Cover for a plug-in surge module, and the part the electrician holds. Datum: the plug's middle, z = 0 at the bay floor on which it stands.

- Plugs stand side by side at 12 mm pitch, in a bay 43.2 mm long.
- Bay ends have guide grooves 1 mm deep, y 3.2 to 5.2 on both sides of the middle, open at the top.
- Inner frame: 40.2 mm long and 9.6 mm thick at its foot. Barbs at both ends reach x ±20.8, y ±1.5, z 1.6 to 3.6. The cap must snap on for good.
- Frame shoulders to push on: z 49.1 at x −17, z 44.3 at x 17.
- A status flag shows at x −3.2, just under z 49; it must be seen from above.
- Forces: 75 N to push home, 30 N to pull out.
- Encloses live parts; V-0.
- 60,000 a year.

Thickness is the tight dimension: a 12 mm pitch leaves 11.8 mm, and the frame needs 9.6. So at the foot the broad sides are 0.9 mm thick and the ends 1.2 mm, moulded in PBT-GF30 V0.

The mould halves form the broad sides, which therefore stand parallel. A long slide cores the inside and two short ones form the ends.

Ribs on the ends stand out 0.7 mm and run in the bay's grooves, so the plug enters straight. Each end has a snap window in a tongue between two slits, 12 mm long. The frame's barb bends it by 0.5 mm about 10 mm from its root, a strain of 1.5 × 1.2 × 0.5 / 10² = 0.9%, low enough for this brittle grade.

The roof bears on the frame's two shoulders, so the push bypasses the snaps. Over the flag it has an oval window, 3 × 7 mm. Seven shallow grooves at one end give the fingers grip for the pull.

CAD program (build123d, mm):

```python
"""Plug cap. Its z = 0 lies 18 below the bay floor, so the brief's z = 0 is BAY_Z here."""

from build123d import *

DRAFT = 0.5
BAY_Z = 18
PLUG_HALF = 21.5
PLUG_WIDE = 11.8
PLUG_TOP = 68.5
WINDOW_X = -3.2
PLUG_RIB = (3.6, 4.8)
X, Y, Z = Plane.YZ, Plane.XZ, Plane.XY  # sketch planes, by the axis that they are square to


def poly(*corners):
    """A closed outline; a corner's third number is its radius."""
    with BuildSketch() as sketch:
        Polygon(*[c[:2] for c in corners], align=None)
        for x, y, radius in (c for c in corners if len(c) == 3):
            fillet(sketch.vertices().sort_by_distance((x, y, 0))[0], radius)
    return sketch.face()


def rect(x0, x1, y0, y1, *radius):
    return poly(*[(x, y, *radius) for x, y in ((x0, y0), (x1, y0), (x1, y1), (x0, y1))])


def slot(a, b, d):
    with BuildSketch() as sketch:
        SlotCenterPoint((Vector(a) + Vector(b)) / 2, b, d)
    return sketch.face()


def prism(plane, sketch, start, end, taper=DRAFT):
    """A sketch extruded between two places on the plane's axis; it narrows toward the end."""
    axis = Vector(*map(abs, plane.z_dir))
    with BuildPart() as feature:
        extrude(Pos(axis * start) * plane.location * sketch, end - start, dir=axis)
        if taper and abs(end - start) > 3:
            walls = [face for face in feature.faces() if abs(face.normal_at().dot(axis)) < 0.5]
            draft(walls, Plane(axis * start, z_dir=axis * (end - start)), taper)
    return feature.part


def pad(plane, sketches, start, end, taper=DRAFT, both=False, mode=Mode.ADD):
    """Extrudes sketches onto the piece in hand; both: mirrored to the other side too."""
    solids = [prism(plane, s, start, end, taper) for s in (sketches if isinstance(sketches, list) else [sketches])]
    add(solids + [s.mirror(Y) for s in solids if both], mode=mode)


def cut(*feature, **words):
    pad(*feature, **words, mode=Mode.SUBTRACT)


def cap_room():
    with BuildPart() as room:
        pad(Z, rect(1.2 - PLUG_HALF, PLUG_HALF - 1.2, 0.9 - PLUG_WIDE / 2, PLUG_WIDE / 2 - 0.9), BAY_Z, PLUG_TOP)
        cut(Y, poly((-22, 63), (-18, 67.2), (0, 67.2), (10.5, 66), (15.5, 62.4), (22, 62.4), (22, 70), (-22, 70)), -6, 6, 0)
        pad(Z, slot((WINDOW_X, -2), (WINDOW_X, 2), 3), 67, PLUG_TOP + 0.5)
    return room.part


end = PLUG_HALF
with BuildPart() as cap:
    pad(Y, poly((-end, BAY_Z), (end, BAY_Z), (end, 63.7, 0.6), (16.3, 63.7, 1), (12, 67.5, 8), (-2, PLUG_TOP + 0.2, 60), (-end, PLUG_TOP - 0.2, 3.5)),
        0, PLUG_WIDE / 2, both=True)
    pad(Y, rect(-end - 0.7, end + 0.7, BAY_Z + 1, 43), *PLUG_RIB, both=True)  # guide ribs
    add(cap_room(), mode=Mode.SUBTRACT)
    cut(X, [rect(-4.8, 4.8, z, z + 1) for z in range(51, 65, 2)], -end, 0.4 - end)  # grip ribs
    for s in (-1, 1):  # snap windows, each in a tongue between two slits
        cut(X, rect(-1.7, 1.7, BAY_Z + 1.6, BAY_Z + 3.8), s * end, s * (end - 2))
        cut(X, rect(2.7, 3.4, BAY_Z, BAY_Z + 12), s * end, s * (end - 2), both=True)

result = cap.part
```
